- Visible shell of a toy kitten's right hind leg, through which the leg is screwed to its carrier.
- Datum: hip axis at x = y = 0; x rearward, y up, z outward from the joint with the inner shell.
- Inner shell's outline: top y 21; thigh x −18 to 21.5 at y −13; ankle 3 to 21 at −30.5; paw −4 to 23 at −44.5; sole −53.5. It brings a 2 mm peg at (10, −19) and a 2.2 mm screw at (9.5, −44). On the hip axis its sleeve, 8.9 mm square with a 6.1 mm square hole, ends at z 0 and bears the leg screw's boss; round the sleeve it is hollow, so the ring's catches and hooks may pass the joint, to z −0.9 and −2.8.
- Carrier: ends at z −0.3 on the hip axis, for a 2.6 mm screw with a 4.9 mm head.
- Trim ring over that screw: 25 mm across, back face at z 8.4. Two hooks 6 mm wide, on a line leaning 13 degrees forward from vertical, with barbs facing inward to 6.95 mm radius, 9.55 mm behind the ring. It must never come off.
- Sole pad's neck: 10 x 10 mm, centred on x 9.5, z 0. The pad's loop, 7.6 mm in bore, goes round the paw screw's boss, so that a child can't pick the pad off.
- A pull of 90 N on the leg.
- 100,000 yearly; outer limit z 22.

The leg's screw has to be reached from outside and then disappear, so the ring's seat surrounds it. The shell is moulded ABS, 1.7 mm thick, and draws along z.

On the hip axis a boss carries the screw's head on a floor 1.8 mm thick. A 90 N pull shears it with 90/(π x 4.9 x 1.8) = 3.2 MPa.

The ring lies in a round seat 25.24 mm across. Beneath it stand two catches with edges at 7.55 mm radius. The barbs reach 0.6 mm behind them and have 0.25 mm of room in depth to snap home. Barb and catch meet squarely, so pulling doesn't wedge them apart.

A bored post takes the inner shell's peg, and a 4.3 mm boss takes the paw's screw. No screw shows on this side of the paw.

Half of the sole pad's neck lies in a notch at the bottom. The thigh reaches about z 11.5 and the paw 14.5, well inside the limit.

The part in build123d (millimetres):

```python
"""Hind right outer. Drawn as a left shell with z outward and mirrored at the end: in the result, outward is -z."""

import math
from bisect import bisect
from functools import cache
from itertools import accumulate
from build123d import *

DRAFT = 1  # degrees, on walls and ribs
LEAN = math.tan(math.radians(1.5))  # sculpted shells lean in from their parting
LEAD = 0.5  # chamfer on pegs, pins and the mouths of their holes
GATE_ROOM = 0.5  # for the vestige of a gate on an edge that lies in a seat
BIG_SCREW = (2.6, 2.05, 2.9, 4.9)
SMALL_SCREW = (2.2, 1.75, 2.5, 4.2)
SHOULDER = (0, 64)
GROOVE = (0.7, 0.3)  # width, depth
LEG_WALL = 1.7
FRONT_LEG = [(-65, -18, 4, 10, 12, 3), (-59.5, -22, 7, 13.5, 15.5, 3), (-54, -21.5, 6.5, 13, 15, 2.8), (-44, -18, 3.5, 10, 12, 2.5), (-30, -13, 3, 7.3, 9, 2.3),
             (-20, -12, 6.5, 7.6, 9.8, (2.6, 2.2)), (-10, -13.2, 12.3, 8.7, 10.7, (3, 2.3)), (14.4, -14.4, 14.4, 9, 11, (3.2, 2.3))]
HIND_LEG = [(-55, 2, 18, 8, 10, 2.5), (-50.5, -2.6, 22.2, 11.6, 13.6, 2.5), (-44.5, -4, 23, 12.5, 14.5, 2.4), (-37, -0.5, 21.5, 11, 12, 2.2), (-30.5, 3, 21, 8.5, 9, 2.2),
            (-26, -3.5, 21, 8.2, 9.5, 2.2), (-21, -11.5, 21, 8.2, 10.2, 2.3), (-13, -18, 21.5, 8.3, 11, 2.4), (21, -21.3, 21.5, 8.3, 11.5, 2.5)]
LEGS = {  # parting from the centre plane, groove, screw, pin, ring's floor, its radius, its edge, its turn
    "front": dict(rows=FRONT_LEG, y=34.5, groove=-29.5, screw=(-7.5, -51), pin=(-4.5, -25), floor=7.8, ring=11.5, edge=1.7, turn=-11),
    "hind": dict(rows=HIND_LEG, y=35, groove=-30.5, screw=(9.5, -44), pin=(10, -19), floor=8.4, ring=12.5, edge=2.2, turn=13)}
STROKE = 21
HEEL, HEEL_AT = 4, 1  # the front soles are bare rockers about the shoulders, which slide forward easily; radius of the heel and where it starts
HIND_SOLE, PAD = (9.5, -53.5), (15, 10, 10)  # the hind paws push, on soft pads: tread, neck, width
HOOK = [(7.75, 0), (7.65, -9.55), (6.95, -9.55), (6.95, -9.8), (7.75, -11.2), (8.65, -11.2), (8.9, 0)]  # of a ring: radius, height; its catch is square
HOOK_WIDE, HOOK_ROOM = 6, 0.25  # the barb passes its catch by so much when the ring is seated
CATCH = (7.55, HOOK[2][1] + HOOK_ROOM)  # its edge in the leg


def polar(radius, degrees, about=(0, 0)):
    return about[0] + radius * math.cos(math.radians(degrees)), about[1] + radius * math.sin(math.radians(degrees))


def bearing(start, end):
    return math.degrees(math.atan2(end[1] - start[1], end[0] - start[0]))


def section(x, y0, y1, z0, z1, n, mid, slope, side):
    """The outline across X at x: y0 to y1 wide at height mid, z0 to z1 high. n: 2 an ellipse, 3 full; (above, below) if they differ. Both halves lean in from mid by slope."""
    y, half, edges = (y0 + y1) / 2, (y1 - y0) / 2, []
    for high, power in zip((z1 - mid, z0 - mid), n if isinstance(n, tuple) else (n, n)):
        lean = min(slope * abs(high), 0.6 * half)
        turns = [k * math.pi / 200 for k in range(201)]
        rise = [abs(math.sin(t)) ** (2 / power) if 0 < k < 200 else 0 for k, t in enumerate(turns)]
        fine = [Vector(x, y + (half - lean * r) * math.copysign(abs(math.cos(t)) ** (2 / power), math.cos(t)), mid + high * r) for t, r in zip(turns, rise)]
        run = [0, *accumulate((b - a).length for a, b in zip(fine, fine[1:]))]
        spots = [(bisect(run, s := run[-1] * k / 12) - 1, s) for k in range(1, 12)]
        points = [fine[0], *(fine[i] + (fine[i + 1] - fine[i]) * ((s - run[i]) / (run[i + 1] - run[i])) for i, s in spots), fine[-1]]
        ways = [Vector(0, -lean, way * high).normalized() * (run[-1] / 12) for way in (1, -1)]
        edges.append(Edge.make_spline(points, ways, parameters=list(range(13)), scale=False))
    return Wire([edges[side < 0], Edge.make_line((x, y0, mid), (x, y1, mid))] if side else edges)


def rounded(s, depth):
    """Rows that close the end s with a dome of that depth, as full as its section."""
    x, y0, y1, z0, z1, n, mid = s
    y, out = (y0 + y1) / 2, []
    for f in (0.12, 0.2, 0.3, 0.4, 0.5, 0.6, 0.7, 0.8, 0.87, 0.93, 0.97, 0.99, 1):
        along = math.sqrt(1 - f * f)
        above, below = ((1 - along ** p) ** (1 / p) for p in (n if isinstance(n, tuple) else (n, n)))
        out.append((x + depth * (1 - along), y + (y0 - y) * f, y + (y1 - y) * f, mid + (z0 - mid) * below, mid + (z1 - mid) * above, n, mid))
    return out


def even(rows, count=26):
    """Rows at even steps, on curves that pass through the given ones and never overshoot them."""
    flat = [(*r[:5], *(r[5] if isinstance(r[5], tuple) else (r[5], r[5])), r[6]) for r in rows]
    steps = [math.hypot(b[0] - a[0], max(abs(v - u) for u, v in zip(a[1:5], b[1:5]))) for a, b in zip(flat, flat[1:])]
    rates = [[(v - u) / h for u, v in zip(a, b)] for a, b, h in zip(flat, flat[1:], steps)]
    slopes = [rates[0], *([2 * p * q / (p + q) if p * q > 0 else 0 for p, q in zip(a, b)] for a, b in zip(rates, rates[1:])), rates[-1]]
    out = []
    for i in range(count):
        s, k = i * sum(steps) / (count - 1), 0
        while k < len(steps) - 1 and s > steps[k]:
            s, k = s - steps[k], k + 1
        t, h = s / steps[k], steps[k]
        r = [(1 + 2 * t) * (1 - t) ** 2 * a + t * (1 - t) ** 2 * h * p + t * t * (3 - 2 * t) * b + t * t * (t - 1) * h * q for a, b, p, q in zip(flat[k], flat[k + 1], slopes[k], slopes[k + 1])]
        out.append((*r[:5], (r[5], r[6]), r[7]))
    return out


def curled(length, radius):
    """The place at that length along an arc that starts along X and bends toward Y."""
    return Pos(0, radius) * Rot(0, 0, math.degrees(length / radius)) * Pos(0, -radius)


def body(rows, dome, wall=0.0, side=0, at=Location(), bend=0, count=24):
    """A smooth solid along X through rows (x, y0, y1, z0, z1, n, mid), square at its start and domed at its end.
    With wall: the room inside. side 1 or -1: only what lies above or below mid; a room reaches 1 past it. bend: the radius that X curls at, toward Y."""
    if wall:
        near = [(rows[max(k - 1, 0)], rows[min(k + 1, len(rows) - 1)]) for k in range(len(rows))]
        rows = [(r[0], *(r[i] + wall * math.hypot(1, (b[i] - a[i]) / (b[0] - a[0]) * (r is not rows[-1])) * (1 if i % 2 else -1) for i in range(1, 5)), *r[5:]) for r, (a, b) in zip(rows, near)]
    rows = even([*rows[:-1], *rounded((rows[-1][0] - wall, *rows[-1][1:]), wall - dome)[::-1]], count)
    rows = [(*r[:6], r[6] - side * bool(wall)) for r in rows]
    near = [(rows[max(k - 1, 0)], rows[min(k + 1, len(rows) - 1)]) for k in range(len(rows))]
    steep = [min(math.hypot(1, max(abs(b[1] - a[1]), abs(b[2] - a[2])) / (b[0] - a[0])), 4) for a, b in near]
    return Solid.make_loft([(curled(r[0], bend) if bend else at * Pos(r[0], 0)) * section(0, *r[1:], LEAN * s, side) for r, s in zip(rows, steep)])


def polygon(*points):
    return [[a, b] for a, b in zip(points, points[1:] + points[:1])]


def outline(runs, z=0.0, grow=0.0):
    """A counter-clockwise wire through runs of points, which meet in corners; one run alone closes smoothly."""
    normal = lambda a, b: Vector(b[1] - a[1], a[0] - b[0]).normalized()
    if len(runs) == 1:
        run = runs[0]
        points = [Vector(*p, z) + normal(run[k - 1], run[(k + 1) % len(run)]) * grow for k, p in enumerate(run)]
        return Wire([Edge.make_spline(points, periodic=True)])
    corners = [(normal(*runs[k - 1][-2:]), normal(*run[:2])) for k, run in enumerate(runs)]
    corners = [Vector(*run[0], z) + (a + b) * (grow / max(1 + a.dot(b), 0.3)) for run, (a, b) in zip(runs, corners)]
    edges = []
    for k, run in enumerate(runs):
        points = [corners[k], *(Vector(*run[j], z) + normal(run[j - 1], run[j + 1]) * grow for j in range(1, len(run) - 1)), corners[(k + 1) % len(runs)]]
        edges.append(Edge.make_spline(points) if len(points) > 2 else Edge.make_line(*points))
    return Wire(edges)


def prism(runs, z0, z1, grow=0.0, draft=0.0):
    """The outline, grown, from z0 to z1; it narrows on its way by the draft."""
    if not draft:
        return Solid.extrude(Face(outline(runs, z0, grow)), (0, 0, z1 - z0))
    return Solid.make_loft([outline(runs, z0, grow), outline(runs, z1, grow - abs(z1 - z0) * math.tan(math.radians(draft)))], ruled=True)


def block(x0, x1, y0, y1, z0, z1, draft=0.0):
    return prism(polygon((x0, y0), (x1, y0), (x1, y1), (x0, y1)), z0, z1, draft=draft)


def post(at, d, z0, z1, draft=0.0):
    """A round post or hole of diameter d at z0, which narrows toward z1 by the draft."""
    plane, long = Plane((at[0], at[1], z0), (1, 0, 0), (0, 0, z1 - z0)), abs(z1 - z0)
    return Solid.make_cone(d / 2, d / 2 - long * math.tan(math.radians(draft)), long, plane) if draft else Solid.make_cylinder(d / 2, long, plane)


def pilot(at, screw, z0, z1):
    """The cored hole that a tapping screw enters at z0."""
    return post(at, screw[1] + 0.07, z0, z1, 0.55)


def web(circles, z0, z1, grow=0.0, draft=DRAFT):
    """A plate wrapped round circles (x, y, radius), listed counter-clockwise; it narrows from z0 toward z1."""
    def wrap(z, more):
        ways = [bearing(a, b) - math.degrees(math.acos((a[2] - b[2]) / math.dist(a[:2], b[:2]))) for a, b in zip(circles, circles[1:] + circles[:1])]
        spot = lambda c, angle: (*polar(c[2] + more, angle, c), z)
        edges = []
        for k, c in enumerate(circles):
            edges.append(Edge.make_three_point_arc(spot(c, ways[k - 1]), spot(c, ways[k - 1] + (ways[k] - ways[k - 1]) % 360 / 2), spot(c, ways[k])))
            edges.append(Edge.make_line(spot(c, ways[k]), spot(circles[(k + 1) % len(circles)], ways[k])))
        return Wire(edges)
    return Solid.make_loft([wrap(z0, grow), wrap(z1, grow - abs(z1 - z0) * math.tan(math.radians(draft)))], ruled=True)


def turned(*points, axis=Axis.Z):
    """A solid of revolution through (radius, height) about Z, or through (length, radius) about X."""
    return Solid.revolve(Face(Wire.make_polygon([(a, 0, b) if axis == Axis.Z else (a, b, 0) for a, b in points])), 360, axis)


def bore(at, d, z0, z1, draft=0.0, lead=LEAD):
    """A hole whose mouth at z0 is chamfered."""
    end = d / 2 - abs(z1 - z0) * math.tan(math.radians(draft))
    return Pos(*at[:2]) * turned((0, z0), (d / 2 + lead, z0), (d / 2, z0 + math.copysign(lead, z1 - z0)), (end, z1), (0, z1))


def rocker():
    """The front sole, seen from the side: an arc about the shoulder that runs into a round heel."""
    radius = SHOULDER[1]
    heel = polar(radius - HEEL, HEEL_AT - 90)
    sole = [*(polar(radius, HEEL_AT - 90 - a) for a in (28, 21, 14, 8, 4, 2, 0)), *(polar(HEEL, a - 90, heel) for a in (20, 40))]
    sole += [polar(reach, 45, sole[-1]) for reach in (2, 5, 10)]
    return [sole, *polygon(sole[-1], (25, 20), (-35, 20), sole[0])[:-1]]


@cache
def leg_body(which, side, wall=0.0):
    """The outer (1) or inner (-1) half of a left leg, down to its sole; with wall, the room in it."""
    leg = LEGS[which]
    rows = [(z, -back, -front, -inward, outward, n, 0) for z, front, back, inward, outward, n in leg["rows"]]
    whole = body(rows, rows[-1][0], wall, side, Rot(0, 0, 90))
    if which == "front":
        return whole & prism(rocker(), -2 * side, 25 * side, -wall, 0.7)
    return whole - Pos(*HIND_SOLE) * block(-40, 40, -20, wall, -2 * side, 25 * side, -0.7)


def leg_groove(which, side):
    y = LEGS[which]["groove"]
    return block(-30, 30, y - GROOVE[0] / 2, y + GROOVE[0] / 2, -20, 20) - leg_body(which, side, GROOVE[1])


def pad_notch(which):
    return [Pos(*HIND_SOLE) * block(-PAD[1] / 2, PAD[1] / 2, -1, LEG_WALL + 1, -PAD[2] / 2 - 0.05, PAD[2] / 2 + 0.05)] * (which == "hind")


def ring_outline(which, z0, z1, grow=0.0, draft=0.0):
    shapes = [post((0, 0), 2 * (LEGS[which]["ring"] + grow), z0, z1, draft)]
    return shapes + [web([(0, -8, 3.6), (0, -STROKE + 0.9, 0.9)], z0, z1, grow, draft)] * (which == "front")


def ring_seat(which, z0, z1, grow=0.0, draft=0.0):
    """The ring's outline, with room for its gate: at the shoulder ring's point, and on both sides of the hip ring, which goes in either way."""
    reach, ways = (STROKE, [-90]) if which == "front" else (LEGS[which]["ring"], [0, 180])
    return ring_outline(which, z0, z1, grow, draft) + [post(polar(reach + GATE_ROOM - 1, way), 2 * (1 + grow), z0, z1, draft) for way in ways]


def hook_places(turn=Location()):
    return turn, turn * Rot(0, 0, 180)


@cache
def outer_leg(which):
    leg = LEGS[which]
    turn, floor = Rot(0, 0, leg["turn"]), leg["floor"]
    with BuildPart() as shell:
        add(leg_body(which, 1))
        add(leg_groove(which, 1), mode=Mode.SUBTRACT)
        pads = [turn * s for s in ring_seat(which, floor - 1.2, 20, 1.3, -DRAFT)]
        bosses = [post((0, 0), 8.4, 0, 20, -DRAFT), post(leg["screw"], 4.3, 0, 20, -0.5), post(leg["pin"], 4, 0, 20, -0.5)]
        add(leg_body(which, 1, LEG_WALL).cut(*pads, *bosses), mode=Mode.SUBTRACT)
        add([place * block(-HOOK_WIDE / 2 - 0.1, HOOK_WIDE / 2 + 0.1, CATCH[0] - 1.3, CATCH[0], floor + CATCH[1], floor - 0.6, -0.55) for place in hook_places(turn)])  # the ring's catches
        add([place * block(-HOOK_WIDE / 2 - 0.3, HOOK_WIDE / 2 + 0.3, CATCH[0] + 0.05, CATCH[0] + 2.1, floor - 2, floor + 1) for place in hook_places(turn)], mode=Mode.SUBTRACT)
        add([turn * s for s in ring_seat(which, floor, 20, 0.12)], mode=Mode.SUBTRACT)
        add([post((0, 0), BIG_SCREW[3] + 0.7, 1.8, 20, -DRAFT), post((0, 0), BIG_SCREW[2], -1, 3)], mode=Mode.SUBTRACT)
        add([pilot(leg["screw"], SMALL_SCREW, 0, 11), bore(leg["pin"], 2.1, 0, 7, lead=0.3), *pad_notch(which)], mode=Mode.SUBTRACT)
    return shell.part


shape = outer_leg("hind")
plane = Plane.XY

result = shape.mirror(plane)
```
